Design the stand for the gearbox that drives a lifting table's toothed belt. It also has to let us tighten the belt.

The gearbox sits on top with its shaft down. Its face has a 50 mm pilot and four M6 threads on a 65 mm circle, and must sit 55 mm above the robot's base. The pulley below it is 62 mm across and reaches down to 15 mm above the base. The belt, 20 mm wide and centred 32.5 mm up, leaves in one direction with a pull of up to 1 kN.

The base has four M6 threads, 134 mm apart across the belt and 44 mm along it. We need 8 mm of adjustment along the belt. A tightening screw will pull on a bar welded across the stand, on the side away from the belt. 500 a year.

A bridge suits this: the gearbox on top, the pulley hanging inside and the belt leaving through the open side. I cut it from 5 mm mild steel and fold it with four bends into a hat shape, 55 mm high.

The legs are 84 mm apart inside, which leaves 11 mm on each side of the 62 mm pulley. They stand parallel to the belt, so its pull acts along their 76 mm width. At 32.5 mm up, 1 kN makes 32.5 N m on two sections of 4,800 mm³, about 3 MPa. Legs turned the other way would be bent across their 5 mm thickness.

The top has a 50.4 mm hole for the gearbox's pilot and four clearance holes for M6. Each foot has two slots along the belt, with 8 mm between the centres of their ends, which gives the adjustment. The legs' flat edges take the welded bar. Inside bend radii equal the sheet's thickness.

CAD program (build123d, mm):

```python
"""Lift bracket."""

import collections
import math
from build123d import *

BASE_Z = 22
BASE_T = 8
FLOOR = BASE_Z + BASE_T
PLATE_T = 5
JOURNAL = 15
LIFT_DRIVE_Z = 85
Worm = collections.namedtuple("Worm", "centres body face pilot circle shaft")
LIFT_BOX = Worm(30, (80, 92, 63), 65, 50, 32.5, JOURNAL)
LIFT_BRACKET = (84, LIFT_DRIVE_Z - FLOOR, 164, 76, PLATE_T)
CLEAR = {3: 3.4, 4: 4.5, 5: 5.5, 6: 6.6, 8: 9}


def cos(degrees):
    return math.cos(math.radians(degrees))


def sin(degrees):
    return math.sin(math.radians(degrees))


def polar(radius, count, start=0):
    return [(radius * cos(start + 360 * k / count), radius * sin(start + 360 * k / count)) for k in range(count)]


def four(x, y):
    return [(x, y), (x, -y), (-x, -y), (-x, y)]


LIFT_BOX_SCREWS = polar(LIFT_BOX.circle, 4, 45)
LIFT_FEET = four(67, 22)


def hat(span, high, length, wide, t):
    """A bracket of four bends, with the radius t inside. Its feet lie on z = 0, along x."""
    x = span / 2
    with BuildPart() as bracket:
        with BuildSketch(Plane.XZ) as section:
            half = [(length / 2, 0), (length / 2, t), (x + t, t), (x + t, high), (x, high - t), (x, 0)]
            Polygon(*half[:4], *[(-u, v) for u, v in half[3::-1]], *[(-u, v) for u, v in half[:3:-1]], *half[4:], align=None)
            for radius, corners in ((t, (half[2], half[4])), (2 * t, (half[3], half[5]))):
                fillet([v for v in section.vertices() if any(abs(abs(v.X) - u) + abs(v.Y - w) < 0.01 for u, w in corners)], radius)
        extrude(amount=wide / 2, both=True)
    return bracket.part


def drilled(blank, *patterns):
    with BuildPart() as bracket:
        add(blank)
        for places, size in patterns:
            with Locations(*places):
                Hole(size / 2)
    return bracket.part


BELT_SLOT = 8  # the lift drive slides this far to tighten the belt

with BuildPart() as bracket:
    add(drilled(hat(*LIFT_BRACKET), (LIFT_BOX_SCREWS, CLEAR[6]), ([(0, 0)], LIFT_BOX.pilot + 0.4)))
    with BuildSketch():
        with Locations(*LIFT_FEET):
            SlotCenterToCenter(BELT_SLOT, CLEAR[6], rotation=90)
    extrude(amount=PLATE_T, mode=Mode.SUBTRACT)

result = bracket.part
```
